On top of a quadcopter's mast sits a round housing with the satellite receiver. The lid closes it against drizzle and must let the satellite signal through from above.

Heights in mm from the housing's seat on the mast, positions from its axis:
- The base is 69 in diameter. Its rim lies at 4.5, and a centring lip 65.4 in diameter rises to 6.5.
- The receiver board is 42 square and lies from 6 to 7.6. Its ceramic antenna, 25 square, rises to 13.6.
- Base and board have 2.5 holes in line at (±17, ±17), open from below, with screw seats in the base at 3.5.
- The board is held by nothing else.

Load: its own weight and the board's 24 g in 3 g landings. Build rate: 120 lids a year.

The signal rules out metal and carbon over the antenna. PA12 passes it, and sintering gives the shell and its inner posts in one piece at this volume.

The lid is a cap 69 mm across that matches the base, with its top at 23 mm. The wall is 1.6 mm throughout, and the top edge has a 4 mm radius. Its bore clears the base's lip by 0.2 mm all round, and the overlap of 2 mm keeps drizzle from running straight in. The roof stays 7.8 mm above the antenna.

Four posts, 5.5 mm thick, come down from the roof to the board's top face at 7.6 mm. One set of screws from below then does two jobs: it clamps the board between base and posts, and holds the lid on. No screw head shows on top, where water would stand. The posts have 1.7 mm pilot holes 7 mm deep; a 2.2 x 9.5 tapping screw enters them by 5.4 mm. They pass the antenna's corners with 3.6 mm to spare.

The model, in build123d:

```python
"""Puck lid."""

import math
from build123d import *

TAPPING_PILOT = 1.7
PUCK_D, PUCK_H, PUCK_EDGE, PUCK_WALL, GNSS_Z = 69, 23, 4, 1.6, 6
PUCK_SCREWS = [(x, y) for x in (-17, 17) for y in (-17, 17)]
BOARD_T = 1.6
UP = Vector(0, 0, 1)
ON = (Align.CENTER, Align.CENTER, Align.MIN)
CUT = Mode.SUBTRACT


def level(points, z):
    return [(x, y, z) for x, y in points]


def bosses(d, length, way, points, mode=Mode.ADD):
    with Locations(*[Plane(origin=p, z_dir=way).location for p in points]):
        Cylinder(d / 2, length, align=ON, mode=mode)


def holes(d, depth, way, points, lead=0):
    """Holes that start at the points, with a 45 degree lead-in."""
    bosses(d, depth, way, points, CUT)
    if lead:
        with Locations(*[Plane(origin=p, z_dir=way).location for p in points]):
            Cone(d / 2 + lead, d / 2, lead, align=ON, mode=CUT)


def corners_at(sketch, *points):
    return [min(sketch.vertices(), key=lambda v: math.dist((v.X, v.Y), p)) for p in points]


rim = PUCK_EDGE + 0.5
with BuildPart() as part:
    with BuildSketch(Plane.XZ) as section:
        Polygon((PUCK_D / 2, rim), (PUCK_D / 2, PUCK_H), (0, PUCK_H), (0, PUCK_H - PUCK_WALL), (PUCK_D / 2 - PUCK_WALL, PUCK_H - PUCK_WALL), (PUCK_D / 2 - PUCK_WALL, rim), align=None)
        fillet(corners_at(section, (PUCK_D / 2, PUCK_H)), PUCK_EDGE)
        fillet(corners_at(section, (PUCK_D / 2 - PUCK_WALL, PUCK_H - PUCK_WALL)), PUCK_EDGE - PUCK_WALL)
    revolve()
    bosses(5.5, PUCK_H - GNSS_Z - BOARD_T - 1, UP, level(PUCK_SCREWS, GNSS_Z + BOARD_T))
    holes(TAPPING_PILOT, 7, UP, level(PUCK_SCREWS, GNSS_Z + BOARD_T))

result = part.part
```
